Each of a robot's two serving trays glows blue along its rear edge when it reaches the right table. Wanted: the strip that spreads the light of a row of LEDs.
- It fills a slot in the tray's edge, 210 mm long measured straight across and 4.5 mm high.
- The edge is curved: y = 206 (1 - (x / 191.5)^2.35)^(1 / 2.35), from the tray's centre. Over the slot it falls back by 23 mm. The tray's top, above the slot, ends 0.2 mm inside this curve; the underside, in which the slot is cut, ends 0.5 to 0.6 mm inside it.
- The LED tape, 0.5 W, is stuck to the strip's inner face, 3 mm inside the tray's edge.
- Single LEDs should not show as dots.
- Plates, trolleys and door frames knock against it; it is wiped daily with detergent.
- 6,000 a year.

Knocks and even light settle the material: milky polycarbonate scatters the LEDs' light and doesn't chip like acrylic.

A straight extruded strip would have to be bent by 23 mm over its length, and would keep pulling on its glue. So the strip is injection moulded to the tray's curve and lies in its slot without strain. Without draft its upright faces would drag along the mould on the way out, so the two long faces and both ends lean in by 1° toward the bottom, which takes 0.08 mm off each over the height of 4.4 mm.

It is 209.6 mm long at the top, which leaves 0.2 mm at each end (0.3 mm at the bottom), and 4.4 mm high in a slot of 4.5 mm. At 0.2 mm inside the curve the outer face would be level with the tray's top, but 0.3 to 0.4 mm proud of the underside, so a knock could meet the strip first and catch its ends. So its top edge lies 0.8 mm inside the curve, which puts the face 0.3 mm behind the underside's edge; that edge leans the same way. The inner face follows the same curve 3 mm in, where the LED tape sits. That makes the strip 2.2 mm thick at the top and 2.05 mm at the bottom, so it cools evenly. It is too thin to hide the dots of common LED tape: 60 to 120 LEDs a metre stand 17 to 8 mm apart, and their light needs about that depth to blend. So the designer of the tray's lighting is asked for a COB tape with at least 480 chips a metre. They stand 2.1 mm apart, which is the strip's thickness at mid-height; then the strip glows alike from end to end. It has no clips or bosses, which would show as shadows; it is glued in.

The model, in CadQuery:

```python
"""Rear light."""

import math
from itertools import accumulate
import cadquery as cq

TRAY = dict(half=191.5, front=171, rear=206, n=(3.2, 2.35))
LIGHT_H, REAR_LIGHT_X = 5, 105


def sin(degrees):
    return math.sin(math.radians(degrees))


def cos(degrees):
    return math.cos(math.radians(degrees))


def oval(half, front, rear, n, inset=0.0, steps=10):
    """The right half of a full-cornered oval as points from -y to +y. n: 2 is an ellipse, 5 nearly square."""
    points = []
    for k in range(-steps, steps + 1):
        length, power = (front, rear)[k > 0], n[k > 0]
        c, s = abs(cos(90 * k / steps)), abs(sin(90 * k / steps))
        r = (c ** power + s ** power) ** (-1 / power)
        normal = cq.Vector((c * r) ** (power - 1) / half, (s * r) ** (power - 1) / length, 0).normalized()
        x, y = half * c * r - inset * normal.x, length * s * r - inset * normal.y
        points.append((round(x, 9), math.copysign(y, k)))
    return points


def knots(points):
    return [0.0, *accumulate((b - a).Length for a, b in zip(points, points[1:]))]


def ring(points, spacing):
    """A closed wire from its right half, a spline which leaves the middle plane squarely."""
    start, end = [(points[i + 1] - points[i]).Length / (spacing[i + 1] - spacing[i]) for i in (0, -2)]
    ways = [cq.Vector(start, 0, 0), cq.Vector(-end, 0, 0)]
    right = cq.Edge.makeSpline(points, tangents=ways, parameters=spacing, scale=False)
    return cq.Wire.assembleEdges([right, right.mirror("YZ")])


def straight_hull(rings):
    """A symmetric solid with straight walls between half rings."""
    spacing = knots(rings[0])
    return cq.Workplane(obj=cq.Solid.makeLoft([ring(points, spacing) for points in rings], True))


def tray_ring(inset, z):
    """The tray's outline at height z, moved in by inset."""
    return [cq.Vector(x, y, z) for x, y in oval(**TRAY, inset=inset, steps=14)]


outer = 0.8  # behind the underside's edge, so that a knock meets the tray first
inner = 3
height = LIGHT_H - 0.6
gap = 0.2
bottom = -LIGHT_H + 0.5
top = bottom + height


def taken(z):
    """What the draft takes off each upright face at this height."""
    return (top - z) * math.tan(math.radians(1))


# the two ends, clear of the slot's and with their draft
ends = (
    cq.Workplane("XZ")
    .polyline([(s * (REAR_LIGHT_X - gap - taken(z)), z) for s, z in ((-1, -10), (1, -10), (1, 10), (-1, 10))])
    .close()
    .extrude(-230)
)

band = (
    straight_hull([tray_ring(outer + taken(z), z) for z in (bottom, top)])
    .cut(straight_hull([tray_ring(inner - taken(z), z) for z in (-10, 10)]))
    .intersect(ends)
)

result = band
```
